This shaft carries both rear wheels of a patrol robot and drives them. Distances count from its middle and are the same on both sides. Bearings of 20 mm bore lie from 62 to 74 mm, a hub for the sprocket or brake disc from 74 to 104 mm, and the wheel's hub from 227 to 273 mm. Sleeves fill the gaps, and the whole stack must be clamped endwise. The hubs have keyways for 6 × 6 × 25 mm keys, centred at 89 and 250 mm. Each wheel presses with up to 750 N at 261 mm; drive torque peaks at 60 N m. It runs in road spray. Ten are made a year, on a lathe that takes 500 mm between centres.

Bending governs. Above the bearing's middle, at 68 mm, it is 750 × 0.193 = 145 N m, or 185 MPa in a 20 mm shaft. At the inner end of the first keyway the section is weaker and sees about 219 MPa. C45 bar yields at 305 MPa or more, so it carries that as a passing peak, but not at every turn: the shaft rotates, so its bending reverses, and at a keyway's end C45 lasts only up to about 580 / 2 × 0.8 / 2 = 116 MPa (half its strength, less a fifth for surface and size, halved by the notch). Standing, a wheel carries about a quarter of the robot's 92 kg, or 226 N, which makes 66 MPa there, so the shaft lasts in ordinary running.

The shaft is 544 mm long, which ends 1 mm inside each hub, so an end cap presses on the stack and not on the shaft. That is too long to thread between the lathe's centres. I face and chamfer the ends in a collet and tap them M10 for bolts.

Only the seats under bearings and hubs are ground to 19.975 mm, which the zinc then brings up to g6. The lengths between are 19.7 mm, so bearings and hubs slide over them freely. The four keyways are 3.5 mm deep and lie in one line, for one setting on the mill.

The part in build123d (millimetres):

```python
"""Rear axle."""

from build123d import *

WHEEL_Y = 261
HUB_IN = -34
HUB_OUT = 12
B6004 = (20, 42, 12)
CARRIER_Y = 74
AXLE_D = 20
AXLE_END = WHEEL_Y + HUB_OUT - 1
AXLE_TAP = 22
AXLE_LEAD = 1
AXLE_SEAT_D, AXLE_RELIEF_D = AXLE_D - 0.025, 19.7  # the seats are g6 once plated: they slide into the bearings, and the end bolts clamp the inner rings
KEY_W = 6
KEY_L = 25
KEY_DEPTH = 3.5
DRIVE_HUB_L = 30
KEY_Y = (CARRIER_Y + DRIVE_HUB_L / 2, WHEEL_Y + (HUB_IN + HUB_OUT) / 2)
CUT = Mode.SUBTRACT


def yz(x=0):
    return Plane.YZ.offset(x)


def polygon(points):
    """The face of a polygon whose corners are (u, v) or (u, v, radius)."""
    area = sum(a[0] * b[1] - a[1] * b[0] for a, b in zip(points, [*points[1:], points[0]]))
    face = Face(Wire.make_polygon([Vector(p[0], p[1]) for p in points[::1 if area > 0 else -1]]))
    for p in points:
        if len(p) > 2 and p[2]:
            face = face.fillet_2d(p[2], [face.vertices().sort_by_distance((p[0], p[1], 0))[0]])
    return face


def slots(plane, points, length, width, angle=0, reach=12):
    with BuildSketch(plane) as sketch:
        with Locations(*points):
            SlotOverall(length, width, rotation=angle)
    extrude(sketch.sketch, reach, both=True, mode=CUT)


def turned(profile, plane=Plane.XY, mode=Mode.ADD):
    """A profile of (r, z) or (r, z, corner radius), turned about the plane's normal."""
    with BuildSketch(Plane(plane.origin, plane.x_dir, -plane.y_dir)) as sketch:
        add(polygon(profile))
    revolve(sketch.sketch, Axis(plane.origin, plane.z_dir), mode=mode)


def axle_seats():
    """From the middle outward: the seat of a bearing and its drive hub, and that of a wheel's hub."""
    return (CARRIER_Y - B6004[2] - 2, CARRIER_Y + DRIVE_HUB_L + 2), (WHEEL_Y + HUB_IN - 2, AXLE_END)


# Longer than the 500 between the lathe's centres, so its ends are tapped M10 for bolts
(a, b), (c, _) = axle_seats()
seat, relief, floor = AXLE_SEAT_D / 2, AXLE_RELIEF_D / 2, AXLE_END - AXLE_TAP
half = [(relief, a - 1), (seat, a), (seat, b), (relief, b + 1), (relief, c - 1), (seat, c), (seat, AXLE_END - AXLE_LEAD), (seat - AXLE_LEAD, AXLE_END),
        (5, AXLE_END), (5, floor), (4.25, floor), (4.25, floor - 5), (0, floor - 7.5)]
with BuildPart() as part:
    turned([*[(r, -z) for r, z in half[::-1]], *half])
    slots(yz(AXLE_D / 2), [(0, s * z) for z in KEY_Y for s in (1, -1)], KEY_L, KEY_W, 90, KEY_DEPTH)

result = part.part
```
